Where a robot's 8 mm ground steel shaft leaves its housing, dust and ceramic crumbs must be kept out. The shaft stands upright in the middle of a 26 mm hole in a 3 mm nylon roof. It turns through 291° at up to 90° a second, and rises and falls by 40 mm. There is free space below the roof, while the robot's arm comes close above it. The closure must add almost no drag to a small stepper, and must forgive a slightly off-centre shaft. The place is at room temperature and sees neither pressure nor liquid. The yearly need is 60.

Only dry crumbs have to be stopped, so a lip seal with a spring would bring drag for nothing. A flat ring of soft rubber is enough. I cut it by laser from 0.5 mm NBR sheet, which needs no mould.

Its bore is 7.5 mm, 0.5 mm less than the shaft. The rubber is slightly stretched, wipes the shaft as it sinks, and gives way if the shaft stands off-centre. A bore of 8 mm, the same as the shaft, doesn't follow it on the far side: 0.2 mm off-centre opens a gap of up to 0.2 mm there, and dust gets in. The 7.5 mm bore keeps touching all round up to 0.25 mm off-centre. In soft rubber (E about 2.5 MPa, friction up to 1) and 2 mm sheet this costs at most about 8 N of the 40 N that lift the shaft, and 0.03 N m of the 0.5 N m that turn it. A fifth of the lifting force is too much for a ring that should hardly drag, so the sheet is only 0.5 mm thick. A quarter of the rubber presses a quarter as hard, which leaves at most about 2 N and 0.008 N m.

The outside is 30 mm, so a rim 2 mm wide overlaps the roof round the 26 mm hole. The ring is glued there from below, where it can't meet the arm. Between roof and shaft 9 mm of rubber hang free, and this width makes the ring yield easily both sideways and along the shaft.

CAD program (CadQuery, mm):

```python
"""Wiper."""

import cadquery as cq

SPINDLE_D = 8
BORE = SPINDLE_D - 0.5  # touches all round, up to 0.25 off-centre
SHEET, TOP = 0.5, 2  # thickness, and z of the face that is glued under the roof

result = (
    cq.Workplane("XY", origin=(0, 0, TOP - SHEET))
    .circle(30 / 2)
    .circle(BORE / 2)
    .extrude(SHEET)
)
```
